- Upright wall between two neighbouring drawers in a wooden chest; it also props the board above.
- The boards above and below are 112 mm apart and 350 deep up to the case's back, with their grain running left to right. They swell about 1 % in depth over a year.
- Each has a groove 8 wide and 6.5 deep, centred 5.1 to one side of the midline between the drawers. It starts square, 25 behind the front edge, and is open at the rear.
- End walls elsewhere fix the boards' spacing; this part must never force them apart.
- A drawer 210.5 wide slides along each side; drawer centres are 230 apart.
- Load from above: up to 700 N.
- It goes in from the rear, after the board below is fixed and, except in the top row, the one above.
- 640 a year.

Cedar with upright grain carries the load along its fibres and swells in depth with the boards it is glued to. The blanks are crosscut from an edge-glued panel.

The drawers leave 19.5 mm between them. At 18 thick, the divider gives each 0.75 mm. Its body is 111.7 high, 0.3 short of the opening, so it can't push the boards apart. The glued tongues take the load instead: 700 N on two flanks of about 325 x 5 mm is 0.2 MPa.

The tongues are 7.8 thick and 6 long. They lie flush with one face, so both are routed in one set-up and the panel's thickness doesn't change their fit. They start 25 mm behind the boards' front edge and butt on the grooves' ends, which sets the divider's place. A round relief at each root lets that shoulder be square. The front edge stands back 1 mm from the boards.

The model, in CadQuery:

```python
"""Divider. Its grain stands upright, so that it swells in depth with the shelves.

Drawn lying down: x runs up from mid-height, y runs back from the boards' front edge, and the tongues lie flush with z = 0.
"""

import cadquery as cq

TALL_H = 112
DIVIDER_T = 18
DEPTH = 372
DIVIDER_SETBACK = 1


def spaced(count, pitch, middle=0):
    return [middle + (i - (count - 1) / 2) * pitch for i in range(count)]


GLUE_PLAY = 0.2
LEAD_IN = 1
CUTTER_R = 4
GROOVE_W, TONGUE_L, TONGUE_FROM = 8, 6, 25  # each divider's tongues butt on the ends of stopped grooves
DIVIDER_PLAY = 0.3  # the sides alone set the shelves' heights; the dividers are that much short
RAIL_LIP = 12
BACK_GROOVE_W = 10
TONGUE_T = GROOVE_W - GLUE_PLAY
INNER_D = DEPTH - RAIL_LIP - BACK_GROOVE_W
FROM_FRONT = (True, False, False)
cell_h = TALL_H

length = cell_h - DIVIDER_PLAY
tongues = (
    cq.Workplane("XY", origin=(0, TONGUE_FROM, 0))
    .box(length + 2 * TONGUE_L, INNER_D - TONGUE_FROM, TONGUE_T, centered=FROM_FRONT)
    .edges("|Y and >Z")
    .chamfer(LEAD_IN)
)
board = cq.Workplane("XY", origin=(0, DIVIDER_SETBACK, 0)).box(
    length, INNER_D - DIVIDER_SETBACK, DIVIDER_T, centered=FROM_FRONT
)
corners = (
    cq.Workplane("XY")
    .pushPoints([(x, TONGUE_FROM - CUTTER_R) for x in spaced(2, length)])
    .circle(CUTTER_R)
    .extrude(DIVIDER_T)
)

result = tongues.union(board).cut(corners)
```
